- Turning column of a six-axis arm; it carries the shoulder and turns on the base gear.
- Datum: turning axis Z, floor z = 0, X forward.
- Base gear, from below: face at z = 505, spigot 310 mm across and 30 deep, M12 screws on 344 mm. Its motor's face is at z = 602.
- Shoulder gear, same sizes: axis along Y through x = 350, z = 815; gear face at y = −62, motor face at y = 35.
- Both motors: 190 mm square flange, 180 mm spigot, four M12 on 215 mm.
- Two cable passages of 64 mm, 226 mm from Z, at ±143° from X.
- Two lifting arms, four M16 each, around x = −80, y = ±220 at z = 572; together they lift 750 kg.
- Stop blocks: one on the base gear's rim and two on the shoulder gear's, each held by two of the gear's M12 screws. A 16 mm pin midway between the two takes the blow; it is sunk 20 mm into the column on the 344 mm circle, at −33.75° from X under the base gear's seat, and at −51.25° and 151.25° from X toward Z in the shoulder gear's.
- Converter box: four M6, 40 × 70 mm apart, around x = −225, y = 0 at z = 572.
- Cable clamp: two M6 from below, 68 mm apart, around x = 455, y = −20 at z = 628. A cable clip (M8) and an earth lead (M6) stand behind the base gear's motor.
- Gauge holder for the turning axis: two M5 and two 4 mm pins in a flat at x = 280, z = 530.
- Loads: 6,500 N m peak about the shoulder; in a crash 80 kN on a 16 mm pin in the base gear's face.
- Dusty halls, some splashes. 200 a year.

Two gear seats at right angles, each with a motor behind it, need a hollow, stiff body. At 200 a year that is a sand casting. It is cast on its side and parted at y = 0, so the outer faces draft away both ways. One core makes the upright gear's well, the other the shoulder's well and the hollow round its motor.

The material is ductile iron. In a crash the pin bears on a blind hole 20 mm deep: 80,000 / (16 × 20) = 250 MPa, where a brittle iron could crack.

The shoulder ring has a 192 mm outer radius and a wall of about 20 mm, which leaves room for the motor's square flange. Both gear seats are bored 310 mm and 31 mm deep, so the spigots centre the gears and don't bottom. The lifting arms stand on raised pads, milled level at z = 572. A 40 mm hole in the slope under the shoulder opens the motor's hollow.

The model, in CadQuery:

```python
"""Column."""

import math
import cadquery as cq

WAYS = {"+X": cq.Vector(1, 0, 0), "-X": cq.Vector(-1, 0, 0), "+Y": cq.Vector(0, 1, 0), "-Y": cq.Vector(0, -1, 0), "+Z": cq.Vector(0, 0, 1), "-Z": cq.Vector(0, 0, -1)}
PITCH = {3: 0.5, 4: 0.7, 5: 0.8, 6: 1, 8: 1.25, 10: 1.5, 12: 1.75, 16: 2}
CLEARANCE = {3: 3.4, 4: 4.5, 5: 5.5, 6: 6.6, 8: 9, 10: 11, 12: 13.5, 16: 17.5, 20: 22}


def spot(axis, at, point=(0, 0)):
    """The point that lies at 'at' along an axis and has these two other coordinates."""
    k = "XYZ".index(axis[-1])
    return cq.Vector(*point[:k], at, *point[k:])


def polar(radius, angle, centre=(0, 0)):
    return centre[0] + radius * math.cos(math.radians(angle)), centre[1] + radius * math.sin(math.radians(angle))


def ring(diameter, count, first=0, centre=(0, 0)):
    return [polar(diameter / 2, first + 360 * k / count, centre) for k in range(count)]


def grid(width, height, centre=(0, 0)):
    return [(centre[0] + u * width / 2, centre[1] + v * height / 2) for u, v in ((-1, -1), (1, -1), (1, 1), (-1, 1))]


def rectangle(width, height, radius=0, centre=(0, 0)):
    return [(*p, radius) for p in grid(width, height, centre)]


def on(side, at, points=((0, 0),)):
    """Places on a face that looks toward side."""
    return [(spot(side, at, p), WAYS[side]) for p in points]


def holes(places, d, depth, thread=0, sink=None):
    return places, d, depth, thread, sink


def tapped(places, size, thread, through=False, sink=None):
    return holes(places, size, thread if through else thread + 3 * PITCH[size], thread, sink)


def bolted(places, size, depth, sink=None):
    """Clearance holes, placed at the seat of the head; sink is a counterbore (diameter, height) above that seat."""
    return holes(places, CLEARANCE[size], depth, 0, sink)


def dowelled(places, size, depth):
    """Blind holes, into which dowels are pressed down to the floor."""
    return holes(places, size - PRESS, depth)


SHOULDER = (350, 815)
PRESS = 0.02
DRAFT = 0.02  # slope of cast faces
LARGE_BODY, LARGE_FLANGE, LARGE_BOLTS = 310, 370, 344
CASE_SPIGOT = 30
CASE_BOLTS = 32
BOLT_STEP = 2 * 360 / CASE_BOLTS  # between the two bolts of a stop block
SHOULDER_STOP = (0, 9)  # first bolts
BASE_STOP = (1,)
STOP_DOWEL = 16
STOP_DOWEL_SUNK = 20
MOTOR_FLANGE, MOTOR_SPIGOT, MOTOR_BOLTS = 190, 180, 215
MOTOR_SEAT = 210
GAUGE_REACH = 56
GAUGE_SHEET = 6
NOTCH_GAP = 10
GAUGE_BOLTS = (-8, 8)
GAUGE_PINS = (-16, 16)
GAUGE_DOWEL = (4, 14)


def stop_pins(first_bolts, first=0, centre=(0, 0)):
    return [polar(LARGE_BOLTS / 2, first + (k + 0.5) * BOLT_STEP, centre) for k in first_bolts]


def case_ring(first_bolts, first=0, centre=(0, 0)):
    """A reducer's case bolts, without those whose places the dowels take."""
    return [p for k, p in enumerate(ring(LARGE_BOLTS, CASE_BOLTS, first, centre)) if all(k != 2 * n + 1 for n in first_bolts)]


def plug_holes(places, depth, stock):
    """Spot-faced M10 ports, drilled on into a gear's room."""
    return holes(places, 10, depth, 12, (18, stock))


A1_SEAT = 505
A2_SEAT = -62
DRUM_BORE = 536
DRUM_SHEET = 2
LOOP_HEAD = 143
A1_GAUGE = (DRUM_BORE / 2 + DRUM_SHEET + NOTCH_GAP, 0, 474)
MOTOR_STANDOFF = 97  # from a large reducer's seat to its motor's face
A1_MOTOR_FACE = A1_SEAT + MOTOR_STANDOFF
A2_MOTOR_FACE = A2_SEAT + MOTOR_STANDOFF
COLUMN_PLATE, COLUMN_HUB = [(564, 520), (564, 551, 12)], [(378, A1_SEAT - 6), (378, 552, 10), (290, 596, 20)]
HAUNCH_ROOM, HAUNCH_ROOM_SPAN = [(90, -46), (140, -66, 20), (228, -66, 20), (228, 125, 20), (160, 125, 20), (90, 46)], (548, 577)
COLUMN_ROOM = [(0, 440), (300, 446), (300, A1_SEAT + 34, 4), (260, A1_SEAT + 38, 10), (230, 570, 10), (170, 573, 4), (170, 660), (0, 664)]
HOOD_RADIUS, HOOD_FOOT, HOOD_FLOOR, HOOD_WALL = 192, (128, 236), 530, 21
HOOD_SLOPE = 29.5  # of the face under the shoulder
HOOD_HOLE = 40  # cored
HOOD_HOLE_AT = spot("Y", 0, polar(125, HOOD_SLOPE, (HOOD_FOOT[1] + 0.1, HOOD_FLOOR)))
HOOD_HOLE_WAY = spot("Y", 0, polar(1, HOOD_SLOPE - 90))
HOOD_SECTIONS = [(-46, 1.5), (0, 0), (144, 4)]  # y, inset
HAUNCH_ROWS = [(534, 104, 250, -190, 208, 2.2), (560, 108, 256, -130, 192, 2.4), (600, 118, 290, -72, 168, 2.8), (650, 140, 320, -40, 148, 3), (700, 175, 330, -30, 120, 3)]
PAD_TOP, FORK_LINE, FORK_WIDTH = 572, -80, 100
FORK_FOOT = (0, 220)
FORK_BOLTS = grid(60, 50, FORK_FOOT)
RDC_CENTRE = (-270, 0)
RDC_SIZE = (196, 134)
RDC_BOLTS = grid(40, 70, (45, 0))
CABLE_HOLE, CABLE_HOLES, GLAND_SEAT, GLAND_RIM = 64, [polar(226, side * LOOP_HEAD) for side in (-1, 1)], 543, 74
CLAMP_LENGTH = 86
CLAMP_BOLTS = 68
FRONT_CLAMP = (455, -20, 628)
A2_STOP_ANGLE = -51.25
A2_CASE_TURN = A2_STOP_ANGLE - BOLT_STEP / 2
COLUMN_HOLES = {
    "A1 case": tapped(on("-Z", A1_SEAT, [(x, -y) for x, y in case_ring(BASE_STOP)]), 12, 25),
    "A2 case": tapped(on("-Y", A2_SEAT, case_ring(SHOULDER_STOP, A2_CASE_TURN, SHOULDER)), 12, 25),
    "A1 motor": tapped(on("+Z", A1_MOTOR_FACE, ring(MOTOR_BOLTS, 4, 45)), 12, 20),
    "A2 motor": tapped(on("+Y", A2_MOTOR_FACE, ring(MOTOR_BOLTS, 4, 45, SHOULDER)), 12, 31, through=True),
    "tooling": bolted(on("+Z", 555, [polar(262, side * a) for side in (-1, 1) for a in (58, 128, 160)]), 8, 40),
    "forks": tapped(on("+Z", PAD_TOP, [(FORK_LINE + x, side * y) for side in (1, -1) for x, y in FORK_BOLTS]), 16, 27),
    "post": tapped(on("+Z", COLUMN_HUB[-1][1], [(-122, 0)]), 8, 14),
    "earth": tapped(on("+Z", COLUMN_HUB[-1][1] - 3, [(-120, -45)]), 6, 13, sink=(18, 4)),
    "box": tapped(on("+Z", PAD_TOP, [(RDC_CENTRE[0] + x, y) for x, y in RDC_BOLTS]), 6, 13),
    "clamp": tapped(on("-Z", FRONT_CLAMP[2], [(FRONT_CLAMP[0] + s * CLAMP_BOLTS / 2, FRONT_CLAMP[1]) for s in (-1, 1)]), 6, 12),
    "gauge": tapped(on("+X", A1_GAUGE[0], [(y, A1_GAUGE[2] + GAUGE_REACH) for y in GAUGE_BOLTS]), 5, 12),
    "gauge dowels": dowelled(on("+X", A1_GAUGE[0], [(y, A1_GAUGE[2] + GAUGE_REACH) for y in GAUGE_PINS]), GAUGE_DOWEL[0], GAUGE_DOWEL[1] - GAUGE_SHEET),
    "A1 stop": dowelled(on("-Z", A1_SEAT, [(x, -y) for x, y in stop_pins(BASE_STOP)]), STOP_DOWEL, STOP_DOWEL_SUNK),
    "A2 stops": dowelled(on("-Y", A2_SEAT, stop_pins(SHOULDER_STOP, A2_CASE_TURN, SHOULDER)), STOP_DOWEL, STOP_DOWEL_SUNK),
    "A1 plugs": plug_holes(on("+Z", COLUMN_HUB[-1][1] - 5, [(-15, side * 117) for side in (-1, 1)]), 42, 6),  # to fill and to vent
    "A2 plugs": plug_holes(on("+Y", A2_MOTOR_FACE - 1, ring(220, 4, 0, SHOULDER)[:2]), 34, 1),
}


def outline(drawn, corners):
    """A closed outline on a workplane; a corner's third number is its radius."""
    turns = []
    for before, corner, after in zip([corners[-1], *corners], corners, [*corners[1:], corners[0]]):
        here, size = cq.Vector(*corner[:2]), corner[2] if len(corner) > 2 else 0
        if not size:
            turns.append([here])
            continue
        back, ahead = ((cq.Vector(*p[:2]) - here).normalized() for p in (before, after))
        half = math.acos(back.dot(ahead)) / 2
        reach = size / math.tan(half)
        middle = here + (back + ahead).normalized() * (size / math.sin(half) - size)
        turns.append([here + back * reach, middle, here + ahead * reach])
    drawn = drawn.moveTo(turns[0][-1].x, turns[0][-1].y)
    for first, *arc in [*turns[1:], turns[0]]:
        drawn = drawn.lineTo(first.x, first.y)
        if arc:
            drawn = drawn.threePointArc(*arc)
    return drawn.close()


def pad(corners, start, end):
    return outline(cq.Workplane("XY", origin=(0, 0, start)), corners).extrude(end - start)


def taper(sections):
    """A drafted body through outlines."""
    return cq.Workplane(obj=cq.Solid.makeLoft([s.val() for s in sections], True).clean())


def turn(axis, profile, centre=(0, 0)):
    """A round piece from its (diameter, place, radius) corners."""
    way, out = WAYS["+" + axis], WAYS["-X"]
    plane = cq.Plane(spot(axis, 0, centre), out, out.cross(way))
    return outline(cq.Workplane(plane), [(d / 2, *rest) for d, *rest in profile]).revolve(360, (0, 0, 0), (0, 1, 0))


def roofed(profile):
    """A round body that lies across a mould's pull: its two ends fall away from the parting like roofs."""
    low, high, reach = profile[0][1], profile[-1][1], max(p[0] for p in profile) / 2 + 5
    gable = [(0, low), (-reach, low + DRAFT * reach), (-reach, high - DRAFT * reach), (0, high), (reach, high - DRAFT * reach), (reach, low + DRAFT * reach)]
    disc = turn("Z", [(0, low - 1), (profile[0][0], low - 1), *profile[1:-1], (profile[-1][0], high + 1, *profile[-1][2:]), (0, high + 1)])
    return disc.intersect(outline(cq.Workplane("YZ"), gable).extrude(reach, both=True))


def placed(piece, point, out):
    return piece.val().moved(cq.Location(cq.Plane(point, None, out)))


def drill(*patterns):
    """Holes, each with its thread, the drilled run-out under it and the counterbore over it."""
    cutters = []
    for places, size, depth, thread, sink in patterns:
        steps = [(tap_drill(size), -depth, -thread)] if 0 < thread < depth else []
        steps += [(size, -(thread or depth), 0)] + ([(sink[0], 0, sink[1])] if sink else [])
        hole = turn("Z", [(0, steps[0][1]), *((d, z) for d, *span in steps for z in span), (0, steps[-1][2])])
        cutters += [placed(hole, point, out) for point, out in places]
    return cq.Workplane("XY").newObject(cutters)


def tap_drill(size):
    return round(size - PITCH[size] + 0.01, 1)


def seat(side, at, diameter, depth, centre=(0, 0), lead=0.5):
    """A fitted bore with its lead-in, sunk into a face."""
    s = 1 if side[0] == "+" else -1
    return turn(side[1], [(0, at), (diameter + 2 * lead, at), (diameter, at - s * lead), (diameter, at - s * depth), (0, at - s * depth)], centre)


def cross_section(z, x0, x1, y0, y1, n, slope):
    """The outline across Z at z. n: 2 an ellipse, 6 nearly square. Both halves lean in from y = 0 by slope, the draft."""
    x, half, halves = (x0 + x1) / 2, (x1 - x0) / 2, []
    for high in (y1, y0):
        lean = min(slope * abs(high), 0.6 * half)
        turns = [k * math.pi / 400 for k in range(401)]
        rise = [abs(math.sin(t)) ** (2 / n) if 0 < k < 400 else 0 for k, t in enumerate(turns)]
        fine = [cq.Vector(x + (half - lean * r) * math.copysign(abs(math.cos(t)) ** (2 / n), math.cos(t)), high * r, z) for t, r in zip(turns, rise)]
        run = [0]
        for a, b in zip(fine, fine[1:]):
            run.append(run[-1] + (b - a).Length)
        points = [fine[0]]
        for k in range(1, 12):
            s = run[-1] * k / 12
            i = next(j for j, length in enumerate(run) if length > s) - 1
            points.append(fine[i] + (fine[i + 1] - fine[i]) * ((s - run[i]) / (run[i + 1] - run[i])))
        points.append(fine[-1])
        ways = [cq.Vector(-lean, way * high, 0).normalized() * (run[-1] / 12) for way in (1, -1)]
        halves.append(cq.Edge.makeSpline(points, tangents=ways, parameters=list(range(13)), scale=False))
    return cq.Wire.assembleEdges(halves)


def even(rows):
    """Rows at even steps, on curves that pass through the given ones and never overshoot them."""
    steps = [math.hypot(b[0] - a[0], max(abs(v - u) for u, v in zip(a[1:5], b[1:5]))) for a, b in zip(rows, rows[1:])]
    rates = [[(v - u) / h for u, v in zip(a, b)] for a, b, h in zip(rows, rows[1:], steps)]
    slopes = [rates[0], *([2 * p * q / (p + q) if p * q > 0 else 0 for p, q in zip(a, b)] for a, b in zip(rates, rates[1:])), rates[-1]]
    out, count = [], min(max(round(sum(steps) / 30), 10), 40)
    for i in range(count):
        s, k = i * sum(steps) / (count - 1), 0
        while k < len(steps) - 1 and s > steps[k]:
            s, k = s - steps[k], k + 1
        t, h = s / steps[k], steps[k]
        out.append([(1 + 2 * t) * (1 - t) ** 2 * a + t * (1 - t) ** 2 * h * p + t * t * (3 - 2 * t) * b + t * t * (t - 1) * h * q
                    for a, b, p, q in zip(rows[k], rows[k + 1], slopes[k], slopes[k + 1])])
    return out


def body(rows, draft=2):
    """A smooth solid along Z through rows (z, x0, x1, y0, y1, n), parted at y = 0."""
    return cq.Workplane(obj=cq.Solid.makeLoft([cross_section(*row, math.tan(math.radians(draft))) for row in even(rows)]))


def hood_outline(y, inset, floor=HOOD_FLOOR):
    """The shoulder ring, with a tangent down to the plate on each side."""
    radius, angles, touches, feet = HOOD_RADIUS - inset, [], [], []
    for x, way in zip(HOOD_FOOT, (-1, 1)):
        dx, dz = x - SHOULDER[0], HOOD_FLOOR - SHOULDER[1]
        angle = math.degrees(math.atan2(dz, dx) + way * math.acos(HOOD_RADIUS / math.hypot(dx, dz)))
        angles.append(angle)
        touches.append(polar(radius, angle, SHOULDER))
        feet.append((touches[-1][0] + (touches[-1][1] - floor) * math.tan(math.radians(angle)), floor))
    crown = polar(radius, 60, SHOULDER)
    return (
        cq.Workplane("XZ", origin=(0, y, 0))
        .moveTo(*feet[0])
        .lineTo(*feet[1])
        .lineTo(*touches[1])
        .threePointArc(polar(radius, (angles[1] + 60) / 2, SHOULDER), crown)
        .threePointArc(polar(radius, (60 + angles[0] + 360) / 2, SHOULDER), touches[0])
        .close()
    )


def ridge(centre, width, bottom, top, y0, y1):
    """A pad that crosses the parting at y = 0, drafted both ways from it."""
    sections = []
    for y in (y0, 0, y1):
        grown = 0.05 * (max(-y0, y1) - abs(y))
        corners = rectangle(width + grown, top - bottom + grown, 3, (centre, (top + bottom) / 2))
        sections.append(outline(cq.Workplane("XZ", origin=(0, y, 0)), corners))
    return taper(sections)


def column_skin():
    hood = taper([hood_outline(y, inset) for y, inset in HOOD_SECTIONS])
    return (
        hood.faces(">Y").edges("not <Z").fillet(10)
        .union(body(HAUNCH_ROWS))
        .union(roofed(COLUMN_PLATE))
        .union(roofed(COLUMN_HUB))
        .union(turn("Y", [(0, A2_SEAT - 4), (LARGE_FLANGE + 4, A2_SEAT - 4), (LARGE_FLANGE + 6, -40), (0, -40)], SHOULDER))
        .union(ridge(0, MOTOR_FLANGE + 4, 560, A1_MOTOR_FACE + 3, -97, 97))
        .union(ridge(FORK_LINE, FORK_WIDTH - 8, 536, PAD_TOP + 3, -262, 262))
        .union(ridge(RDC_CENTRE[0] + 55, 84, 536, PAD_TOP + 3, -50, 50))
        .union(ridge(FRONT_CLAMP[0], CLAMP_LENGTH + 4, FRONT_CLAMP[2] + 0.83, 705, -38, 6))
    )


def column_rooms():
    """The wells of the two gears, and the hollow in which the shoulder motor lies."""
    upright = turn("Z", COLUMN_ROOM).union(pad(HAUNCH_ROOM, *HAUNCH_ROOM_SPAN))
    outlet = turn("Z", [(0, -HOOD_WALL - 6), (HOOD_HOLE, -HOOD_WALL - 6), (HOOD_HOLE, 30), (0, 32)])
    level = (
        taper([hood_outline(y, HOOD_WALL + 1, 596) for y in (-24, 215)])
        .cut(turn("Y", [(0, -30), (296, -30), (280, A2_MOTOR_FACE + 4), (0, A2_MOTOR_FACE + 4)], SHOULDER))
        .union(turn("Y", [(0, -110), (294, -110), (300, A2_SEAT - 4), (300, A2_SEAT + 31, 3), (246, A2_SEAT + 33, 8), (236, 5, 8), (170, 6, 3), (170, 60), (0, 60)], SHOULDER))
        .union(cq.Workplane(obj=placed(outlet, HOOD_HOLE_AT, HOOD_HOLE_WAY)))
    )
    return upright, level


def column_pads():
    """The milled seats of the two lifting arms and of the converter box."""
    return [*(rectangle(FORK_WIDTH + 24, 110, 10, (FORK_LINE, side * 225)) for side in (-1, 1)), rectangle(110, RDC_SIZE[1] + 20, 10, (RDC_CENTRE[0] + 45, 0))]


column = column_skin()
for room in column_rooms():
    column = column.cut(room)
column = (
    column
    .cut(cq.Workplane("XY", origin=(0, 0, A1_SEAT - 20)).circle(400 / 2).extrude(20))
    .cut(seat("-Z", A1_SEAT, LARGE_BODY, CASE_SPIGOT + 1, lead=1))
    .cut(cq.Workplane("XZ", origin=(SHOULDER[0], A2_SEAT, SHOULDER[1])).circle((LARGE_FLANGE + 10) / 2).extrude(20))
    .cut(seat("-Y", A2_SEAT, LARGE_BODY, CASE_SPIGOT + 1, SHOULDER, 1))
    .cut(cq.Workplane("XY", origin=(0, 0, A1_MOTOR_FACE)).rect(MOTOR_SEAT, MOTOR_SEAT).extrude(12))
    .cut(seat("+Z", A1_MOTOR_FACE, MOTOR_SPIGOT, 6))
    .cut(cq.Workplane("XZ", origin=(SHOULDER[0], A2_MOTOR_FACE + 10, SHOULDER[1])).circle(290 / 2).extrude(10))
    .cut(seat("+Y", A2_MOTOR_FACE, MOTOR_SPIGOT, 6, SHOULDER))
)
for corners in column_pads():
    column = column.cut(pad(corners, PAD_TOP, PAD_TOP + 30))
column = (
    column
    .cut(cq.Workplane("XY", origin=(0, 0, A1_SEAT)).pushPoints(CABLE_HOLES).circle(CABLE_HOLE / 2).extrude(GLAND_SEAT - A1_SEAT))
    .cut(cq.Workplane("XY", origin=(0, 0, GLAND_SEAT)).pushPoints(CABLE_HOLES).circle((GLAND_RIM + 2) / 2).extrude(PAD_TOP - GLAND_SEAT))
    .cut(cq.Workplane("YZ", origin=(A1_GAUGE[0], 0, 528)).rect(90, 40).extrude(COLUMN_PLATE[0][0] / 2 + 1 - A1_GAUGE[0]))
    .cut(drill(*COLUMN_HOLES.values()))
)

result = column
```
